A robot's torso is a folded shell, open at the top. This part closes it, ties its sides together and carries the neck. Yearly need: two.

Datum: torso midline, x forward from the waist axis; the part rests on the shell's flat top flanges; mm.
- Flanges: M3 threads at x = -35 and 22, y = ±71.
- Front panel: M3 threads in two tabs at x = 24, y = ±42. Its outer face is at x = 34.
- Two small modules hang underneath, on M3 threads at x = -20 and 4, y = ±53.
- The neck's two feet are screwed down from above with M3 at x = -29 and -12, y = ±31.2. The neck motor can twist them with 2.7 N m.
- A 40 mm fan below, centred at x = -13, draws its air from above through about 750 mm² of its own.
- A cable passes down behind x = -50.

Everything this part touches is level, so it needs no folds: a flat plate of 1.5 mm 6061-T6, laser-cut, 75 × 156 mm with 4 mm corners. It ends at x = -45, short of the cable, and at x = 30, behind the front panel's face.

Ten holes of 3.6 mm take screws into the flanges, tabs and modules. They are coarse for M3 because the threads they must meet lie across several folds. The neck's screws come from above into nothing, so its four holes are 4.2 mm for clinch nuts. The motor's 2.7 N m, shared by four screws 32 mm from their centre, is 21 N on each.

For the fan there is a 40 × 30 mm slot between the neck's feet and a 60 × 14 mm slot ahead of it. Together they open about 1,800 mm², over twice what the fan passes.

The part in OpenSCAD (millimetres):

```openscad
// Deck.

$fn = 96;

THIN = 1.5;
CLEAR = 3.6;  // clearance holes for M3; coarse, as those screws cross several folds
CLINCH_HOLE = 4.2;  // for self-clinching nuts and standoffs, M2.5 and M3
TAB_HOLE = 10;

// RX-28: the flange holes
SMALL_ROW = 15;
SMALL_STATIONS = [0, 17, 34];

CHEST_X = 34;
CHEST_TOP_TAB = 42;
DECK_X = [-45, 30];
DECK_HALF = 78;
DECK_SCREWS = [for (x = [-35, 22], y = [-71, 71]) [x, y]];
MODULE_X = -8;
MODULE_Y = 53;
MODULE_HOLES = [[-12, 0], [12, 0]];
NECK_X = 5;
NECK_TOP_HOLE = 6.2;
NECK_FOOT_HOLE = 10;
NECK_STATIONS = [SMALL_STATIONS[1], SMALL_STATIONS[2]];
NECK_SCREWS = [for (x = NECK_STATIONS, s = [-1, 1])
    [NECK_X - x, s * (SMALL_ROW + NECK_TOP_HOLE + NECK_FOOT_HOLE)]];

eps = 0.01;

// A rectangle between two x and two y, with corners of radius r.
module panel(xs, ys, r) {
    offset(r)
        offset(delta = -r)
            translate([xs[0], ys[0]])
                square([xs[1] - xs[0], ys[1] - ys[0]]);
}

module holes(d, spots) {
    for (p = spots)
        translate([p[0], p[1], -eps])
            cylinder(d = d, h = THIN + 2 * eps);
}

module slots(size, spots, angle = 0) {
    for (p = spots)
        translate([p[0], p[1], -eps])
            rotate(angle)
                linear_extrude(THIN + 2 * eps)
                    hull()
                        for (s = [-1, 1])
                            translate([s * (size[0] - size[1]) / 2, 0])
                                circle(d = size[1]);
}

function module_spots() =
    [for (s = [-1, 1], p = MODULE_HOLES) [MODULE_X + p[0], s * MODULE_Y + p[1]]];

difference() {
    linear_extrude(THIN)
        panel(DECK_X, [-DECK_HALF, DECK_HALF], 4);
    holes(CLEAR, DECK_SCREWS);
    holes(CLEAR, module_spots());
    holes(CLEAR, [for (s = [-1, 1]) [CHEST_X - TAB_HOLE, s * CHEST_TOP_TAB]]);
    holes(CLINCH_HOLE, NECK_SCREWS);
    slots([40, 30], [[-19, 0]]);  // air for the fan below
    slots([60, 14], [[16, 0]], 90);
}
```
